- Lid over the wiring room on top of a robot's roll housing; it comes off for service.
- Datum: the forearm's axis, u across the arm, v at right angles to it.
- The housing's milled rim has corners at (−84, ±73) R44, (0, ±78) R300, (72, ±70) R110 and (124, ±38) R34.
- The room inside is about 145 × 128 mm.
- M4 threads in the rim: (−68, ±57), (72, ±61), (−77.5, 0), (116, 0).
- Two motor leads, 5 and 6 mm thick, come out at (56, 38) through a rubber grommet made for a 20 mm hole in a 3 mm panel.
- From there the leads arch over the lid's edge and down the housing's side, so no edge should stand out that could chafe them.
- Dust; no load but a hand. 200 a year.

No edge may stand proud, so the plate takes the rim's own outline and ends flush with the housing all round, about 208 × 154 mm. An overhang would offer the leads a corner to rub on.

The grommet gives the thickness: its groove fits 3 mm. That is also stiff enough over a room 128 mm wide, with two screws along each side and one at each end.

I choose aluminium 5052, laser-cut. The curved outline costs no more than a straight one that way. Tumbling then blunts the whole edge at once, and paint finishes it.

The six screw holes are 4.5 mm for M4. The lead hole is 20 mm, so the rubber and not the metal touches the leads.

The part in CadQuery (millimetres):

```python
"""Top plate."""

import cadquery as cq

CLEAR = {2.5: 2.9, 3: 3.4, 4: 4.5, 5: 5.5, 6: 6.6, 8: 9, 10: 11, 12: 13.5, 16: 17.5}

ROLL_PLAN = [(-84, -73, 44), (0, -78, 300), (72, -70, 110), (124, -38, 34), (124, 38, 34), (72, 70, 110), (0, 78, 300), (-84, 73, 44)]
TOP_SCREWS = [(-68, -57), (-68, 57), (72, -61), (72, 61), (-77.5, 0), (116, 0)]
LEAD_WAY, TOP_PLATE = (56, 38), 3
RUBBER_GROMMET_HOLE = 20  # hole in the panel

plate = cq.Workplane("XY").polyline([(x, y) for x, y, _ in ROLL_PLAN]).close().extrude(TOP_PLATE)
for x, y, radius in ROLL_PLAN:
    plate = plate.edges(cq.selectors.NearestToPointSelector((x, y, TOP_PLATE / 2))).fillet(radius)

plate = (
    plate.faces(">Z")
    .workplane(origin=(0, 0, TOP_PLATE))
    .pushPoints(TOP_SCREWS)
    .hole(CLEAR[4])
    .faces(">Z")
    .workplane(origin=(0, 0, TOP_PLATE))
    .pushPoints([LEAD_WAY])
    .hole(RUBBER_GROMMET_HOLE)
)

result = plate
```
